On a palm-sized racing quadcopter, this part ties three posts together and keeps the camera from dropping out of the canopy above. The datum is the frame's centre at the part's top face; the front is −y.

The posts are 3.5 mm across, at (±23.5, 0) and (0, 23.5) mm, each with an M2 screw from above that clamps with 375 N. Every millimetre of thickness costs a millimetre of the 4.1 mm of thread available, and 3 mm must remain.

Four guard rings, 58.5 mm across, are centred at (±31.8, ±31.8) mm. Their tops reach the posts' upper ends.

The camera body is 14 wide, 14 high and 8 mm deep, with its middle at y = −6.5, 1.7 mm above the datum. It looks forward and 20° up, through an 8 mm lens 8 mm long. It's inserted into the canopy from below before canopy and part come together. Wires rise from boards underneath. We need 1,000 a year, without press tools.

The thread budget sets the thickness: 1 mm leaves 3.1 mm for the screws. I use 7075-T6 sheet for its strength at that thickness, and cut it by laser because press tools are out.

The outline is a star whose hollow flanks run 29.95 mm from the ring centres, 0.7 mm clear of the rings. An ear reaches 3 mm beyond each post's axis.

Inside, one large window saves mass and passes the wires. Its front is a bay 15 mm wide, so the camera body hangs through with 0.5 mm at each side. Ahead of the bay, a shelf runs forward to y = −18. It lies under the lens and blocks the camera's way down. A notch of 2 mm radius clears the lens's root, which dips just below the top face.

The webs are 2 mm wide, but narrow to about 1.1 mm at the bay's front corners. That is the weak spot.

The part in FreeCAD (millimetres):

```python
"""Camera plate. Here z = 0 is the underside; the brief's datum, the top face, is at z = 1."""

import math
import FreeCAD as App
import Part
from FreeCAD import Vector

wheelbase = 90
motor_angles = (45, 135, 225, 315)
m2_clear_d = 2.2  # ISO 273 fine
standoff_offset = 23.5
standoff_angles = (0, 90, 180)
corner_r = 0.8
ring_od = 58.5
camera_w = 14
camera_depth = 8  # without the lens
deck_t = 1
deck_r = ring_od / 2 + 0.7  # flanks, about the rotor axes and clear of the rings
deck_web = 2
deck_ear = 3  # beyond each standoff's axis
deck_front = -18
deck_window = (36, -13, 19.5)  # width, from y, to y
deck_play = 0.5  # at each side of the camera
lens_notch_r = 2  # in the shelf, under the root of the lens


def polar(radius, angle):
    return Vector(radius * math.cos(math.radians(angle)), radius * math.sin(math.radians(angle)), 0)


motor_axes = [polar(wheelbase / 2, angle) for angle in motor_angles]
standoff_axes = [polar(standoff_offset, angle) for angle in standoff_angles]


def corners(shape):
    """The upright edges of a plate, which are centred at half its thickness."""
    return [e for e in shape.Edges if abs(e.CenterOfMass.z - deck_t / 2) < 1e-4]


def plate(width, front, rear):
    """A rectangular plate, centred on x = 0."""
    return Part.makeBox(width, rear - front, deck_t, Vector(-width / 2, front, 0))


def camera_plate():
    """A star that fits between the rings, open for the camera and over the boards, with a shelf in front."""
    reach = standoff_offset + deck_ear
    width, front, rear = deck_window

    window = plate(width, front, rear)
    for axis in motor_axes:
        window = window.cut(Part.makeCylinder(deck_r + deck_web, deck_t, axis))
    camera = plate(camera_w + 2 * deck_play, front, front + camera_depth)
    notch = Part.makeCylinder(lens_notch_r, deck_t, Vector(0, front, 0))
    # keep the cylinder's seam inside the window, away from the notch's corners
    notch.rotate(Vector(0, front, 0), Vector(0, 0, 1), 90)
    window = window.fuse(camera).fuse(notch).removeSplitter()
    window = window.makeFillet(corner_r, corners(window))

    deck = plate(2 * reach, deck_front, reach)
    for axis in motor_axes:
        deck = deck.cut(Part.makeCylinder(deck_r, deck_t, axis))
    deck = deck.makeFillet(deck_ear / 2, [e for e in corners(deck) if e.CenterOfMass.y > front])
    deck = deck.makeFillet(corner_r, [e for e in corners(deck) if e.CenterOfMass.y < front])
    return deck.cut(window)


deck = camera_plate()
for axis in standoff_axes:
    deck = deck.cut(Part.makeCylinder(m2_clear_d / 2, deck_t + 2, axis - Vector(0, 0, 1)))

result = deck
Part.show(result)
```
